- Moving contact of one pole in a 60 A, 480 V switch; at most 2.5 A/mm².
- Datum: pivot axis and the pole's middle plane; x toward the jaw, z up.
- Hinge: two copper legs, 2.5 mm apart and rounded to 9 mm radius, press on both faces. A 6 mm shoulder screw passes through.
- Swing: from 16 degrees above level, open, to 16 below, closed.
- Jaw: sprung for 2.5 mm strip, from x 61 to 77. Its lips pinch at z -17.5, and its tops are at z -12.3. Open, at least 20 mm of air must part it from the blade.
- On the way, at x 42, the blade moves in a wall slot that narrows to 5.8 mm.
- Drive: an insulating bar above the pivot, with its flat underside 20.5 mm from the axis and an M5 thread 14 mm to one side.
- If this contact alone sticks, the drive applies 10 N m.
- 4,500 a year; indoors, dry.

Copper strip of 16 x 2.5 mm carries 60 / 40 = 1.5 A/mm². The blade is laser cut, bent once at 2.5 mm inside radius and silver plated for its two sliding contacts.

- **Reach, 82 mm.** Closed, the jaw's far edge lies 79 mm along the blade, so the lips bear over their full width. The tip's corners are rounded to 3 mm.
- **Width, 16 mm.** Open, the lower edge clears the jaw by 20.6 mm. A wider blade would soon eat up the 0.6 mm margin.
- **Round end.** An 8 mm radius about the 6.2 mm pivot hole keeps a full ring of contact round the screw at every angle.
- **Tab.** A leg rises from the pivot and folds 20 mm to the side, under the bar. The screw thus sits beside the hinge, and the blade needs no second part to join the drive.
- **Stuck contact.** 10 N m is 141 N at the jaw, 71 mm out. At the leg's edge: 141 x 63 / 107 mm³ = 83 MPa. The twist is worse, for the screw sits 14 mm beside the leg: 10 N m / 20.5 mm = 488 N, and 488 x 14 / 30 mm³ = 228 MPa in shear if the bar's grip takes none of it. Even hard copper yields near 150 MPa in shear, so a blade on its bar is to be tested at 10 N m before the series is cut.

The model, in OpenSCAD:

```openscad
// Blade.

$fn = 96;

COPPER = 2.5;
M5_HOLE = 5.5;
POLE_PITCH = 57;
CONTACT_W = 16;
TAB_W = 20;  // from the pole's middle plane to the tab's edge
TAB_SCREW = 14;
PIVOT_HOLE = 6.2;
BLADE_L = 82;
BAR_R = 20.5;
CORNER_R = 3;
eps = 0.1;

function arc(c, r, a0, a1, n = 24) =
    [for (i = [0 : n]) let (a = a0 + (a1 - a0) * i / n) c + r * [cos(a), sin(a)]];

// An upright strip from the origin, bent over to the left at height h. The inside radius is t.
module bent(h, reach, t, width) {
    c = [-1.5 * t, h - 1.5 * t];
    linear_extrude(width, center = true)
        polygon(concat(
            [[t / 2, 0]],
            arc(c, 2 * t, 0, 90),
            [[-reach, h + t / 2], [-reach, h - t / 2]],
            arc(c, t, 90, 0),
            [[-t / 2, 0]]
        ));
}

// About its pivot, drawn level, with the jaw toward -x; the tab on top takes the bar
module blade() {
    tab = BAR_R - COPPER / 2;
    difference() {
        union() {
            rotate([90, 0, 0])
                linear_extrude(COPPER, center = true)
                    hull() {
                        for (side = [-1, 1])
                            translate([-BLADE_L + CORNER_R, side * (CONTACT_W / 2 - CORNER_R)])
                                circle(CORNER_R);
                        circle(CONTACT_W / 2);
                    }
            rotate([90, 0, 90])
                bent(tab, TAB_W, COPPER, CONTACT_W);
        }
        rotate([90, 0, 0])
            cylinder(d = PIVOT_HOLE, h = COPPER + 2 * eps, center = true);
        translate([0, -TAB_SCREW, tab])
            cylinder(d = M5_HOLE, h = COPPER + 2 * eps, center = true);
    }
}

// The blade of an outer pole, whose middle plane is y = -POLE_PITCH here
translate([0, -POLE_PITCH, 0])
    blade();
```
